- Fixed core of a drone's outrunner motor: carries the stator outside and the rotor's bearings inside.
- Datum: mounting face, on the motor's axis; z up.
- Below: a 4 mm lid with a locating recess, 32 mm across and 1.7 mm deep, and four M4 screws from below on a 41 mm circle.
- Stator: 54 mm bore, from z = 4 to 22. Its windings overhang 2.5 mm at both ends, outside 62 mm diameter. A slot in its bore, 2 mm wide and in line with one of the screws, takes a key, so that the stator's terminals meet their holes in the lid.
- Bearings 12 x 28 x 8, at z = 4.5 to 12.5 and 16.5 to 24.5. The upper one floats on a wave washer 1.2 mm high, placed under it.
- The rotor's flange turns above z = 26.
- Loads: 135 N upward, 5 N m, 4,000 rpm; heat from the windings.
- 480 a year, for outdoor use.

Both bearings and the stator must share one axis, so a single turned piece carries all three. 6061 machines well and leads the windings' heat down to the lid.

The bearing seats are bored 28.02 mm from both ends, against a 2.8 mm web with a 24.5 mm hole. Rotor thrust pulls the lower bearing up against this web, so it locates the shaft; the upper one sits over its wave washer. Both slip into their seats: retaining compound sets the lower one's outer ring, and the upper one's stays free to slide. The second seat is cut from a collet on the stator's seat, to keep them true within 0.02 mm.

A 59 mm flange, 4 mm thick, supports the stator and stays inside its windings. A 32 mm pilot, 1.5 mm high, centres the base in the lid.

A 2 mm dowel keys the stator. Alone it would take 5 N m / 27 mm = 185 N, about 59 MPa in shear, and adhesive helps it. Four tapped holes take the screws, and four 8.5 mm holes between them save weight, leaving 2.2 mm of wall on either side.

The model, in build123d:

```python
"""Motor base. Its mounting face, the brief's z = 0, lies here at z = 38 (BOX_TOP)."""

import math
from functools import cache
from build123d import *

DOWEL_D = 2
DOWEL_L = 5
BOX_TOP = 38
BASE_PILOT, BASE_SCREW_R, BASE_D, BASE_TOP = (32, 1.5), 20.5, 59, 62.5
STATOR_BORE = 54
STATOR_Z = 42
STATOR_KEY = (45, 55, 1.2)  # angle, height and reach of the dowel that clocks it
BEARING, BEARING_Z = (12, 28, 8), (42.5, 54.5)  # 6001-2RS with C3 clearance
WAVE_GAP = 1.2
UP = (Align.CENTER, Align.CENTER, Align.MIN)
CUT = Mode.SUBTRACT
Z = Vector(0, 0, 1)


def polar(r, angle):
    return r * math.cos(math.radians(angle)), r * math.sin(math.radians(angle))


def ring(r, count, start=0):
    return [polar(r, start + 360 * k / count) for k in range(count)]


def at(point, way=Z):
    """A place whose z axis points along way."""
    return Plane(tuple(point), z_dir=tuple(way)).location


def rods(points, way, d, length, mode=Mode.ADD):
    with Locations(*[at(p, way) for p in points]):
        Cylinder(d / 2, length, align=UP, mode=mode)


def holes(points, way, d, depth):
    rods(points, way, d, depth, CUT)


def level(points, z):
    return [(x, y, z) for x, y in points]


def turned(profile, axis=Axis.Z, mode=Mode.ADD):
    """Revolves (radius, length) points about Z or X."""
    with BuildSketch(Plane.XZ, mode=Mode.PRIVATE) as section:
        Polygon(*[p if axis == Axis.Z else p[::-1] for p in profile], align=None)
    revolve(section.sketch, axis, mode=mode)


BASE_SCREWS = ring(BASE_SCREW_R, 4, 45)
BASE_Z0 = BOX_TOP - BASE_PILOT[1]
BASE_OUT_TOP = [(STATOR_BORE / 2 - 0.6, BASE_TOP), ((STATOR_BORE - 0.06) / 2, BASE_TOP - 0.6), ((STATOR_BORE - 0.06) / 2, STATOR_Z), (BASE_D / 2, STATOR_Z), (BASE_D / 2, BOX_TOP)]
BASE_OUT_LOW = [(BASE_PILOT[0] / 2 - 0.35, BASE_Z0), (BASE_PILOT[0] / 2 - 0.03, BASE_Z0 + 0.3), (BASE_PILOT[0] / 2 - 0.03, BOX_TOP), (BASE_D / 2, BOX_TOP)]
SEAT_R = (BEARING[1] + 0.02) / 2
BASE_IN_TOP = [(SEAT_R + 0.4, BASE_TOP), (SEAT_R, BASE_TOP - 0.4), (SEAT_R, BEARING_Z[1] - WAVE_GAP), (12.25, BEARING_Z[1] - WAVE_GAP)]
BASE_IN_LOW = [(SEAT_R + 0.4, BASE_Z0), (SEAT_R, BASE_Z0 + 0.4), (SEAT_R, BEARING_Z[0] + BEARING[2]), (12.25, BEARING_Z[0] + BEARING[2])]
BASE_LIGHTEN, LIGHTEN_D, BASE_TAP = ring(BASE_SCREW_R, 4), 8.5, (4, 10)
KEY_WAY = Vector(polar(1, STATOR_KEY[0]))
KEY_AT = KEY_WAY * (STATOR_BORE / 2 + STATOR_KEY[2] - DOWEL_L) + Z * STATOR_KEY[1]


@cache
def make_motor_base():
    with BuildPart() as part:
        turned(BASE_OUT_TOP[:-1] + BASE_OUT_LOW[::-1] + BASE_IN_LOW + BASE_IN_TOP[::-1])
        holes(level(BASE_SCREWS, BOX_TOP), Z, *BASE_TAP)
        holes(level(BASE_LIGHTEN, BOX_TOP), Z, LIGHTEN_D, BASE_TOP - BOX_TOP)
        holes([KEY_AT - KEY_WAY], KEY_WAY, DOWEL_D, DOWEL_L + 1)
    return part.part


result = make_motor_base()
```
